- Spacer inside a robot joint. It holds the output bearing's outer ring 22.3 mm away from the fixed toothed ring of the reducer.
- Twelve M3 x 50 screws of class 12.9 pass through the whole stack on a 62 mm circle, the first at 15 degrees and then every 30. Together they clamp it with about 42 kN.
- Outside: the housing's bore, 70 mm. The bearing and the toothed ring are centred there by themselves.
- Inside: a thin steel cup, 50.2 mm across, which flexes as it turns and must never touch.
- Grease fills the space inside. The end faces are laid in sealant.
- 400 a year.

Only its length has to be exact, because it places the bearing against the reducer. The rest is clearance. The outside is 69.8 mm, so it drops into the 70 mm bore and doesn't fight the neighbours that centre themselves there. The bore is 53.2 mm and leaves 1.5 mm round the flexing cup.

Between them stands a wall of 8.3 mm. The 3.4 mm screw holes leave 2.7 mm of metal inside and 2.2 mm outside, enough for an unbroken band of sealant on both faces. The clamping load gives 42,000 / 1,500 mm² = 28 MPa, which is light work for 6061, so steel would only add mass.

I turn it from tube, with both ends faced parallel, and drill the holes in a jig. Chamfers of 0.3 mm keep the burrs of the turned edges off the faces. The screw holes have none, so I deburr them at both ends after drilling; a burr there would hold the bearing off its face. It lives in grease and needs no coating.

The model, in OpenSCAD:

```openscad
/* Large sleeve. */

$fn = 192;

CLEAR = 3.4;  // M3 gear screws

gear_d = 70;  // strain wave set
gear_circle = 62;
gear_screws = 12;
teeth_d = 50.8;
cup_l = 21.3;
bearing_w = 13;  // output bearing

cup_z = bearing_w + 1;
spline_z = cup_z + cup_l;

eps = 0.1;

// Angles round a circle, none of them on x.
function evenly(count) = [for (k = [0 : count - 1]) 360 * (k + 0.5) / count];

module ring_section(bore, outside, low, high, edge) {
    polygon([
        [bore / 2 + edge, low],
        [outside / 2 - edge, low],
        [outside / 2, low + edge],
        [outside / 2, high - edge],
        [outside / 2 - edge, high],
        [bore / 2 + edge, high],
        [bore / 2, high - edge],
        [bore / 2, low + edge]
    ]);
}

module gear_screw_bores(low, high) {
    for (a = evenly(gear_screws))
        rotate([0, 0, a])
            translate([gear_circle / 2, 0, low - eps])
                cylinder(d = CLEAR, h = high - low + 2 * eps);
}

module sleeve() {
    difference() {
        rotate_extrude()
            ring_section(teeth_d + 2.4, gear_d - 0.2, bearing_w, spline_z, 0.3);
        gear_screw_bores(bearing_w, spline_z);
    }
}

sleeve();
```
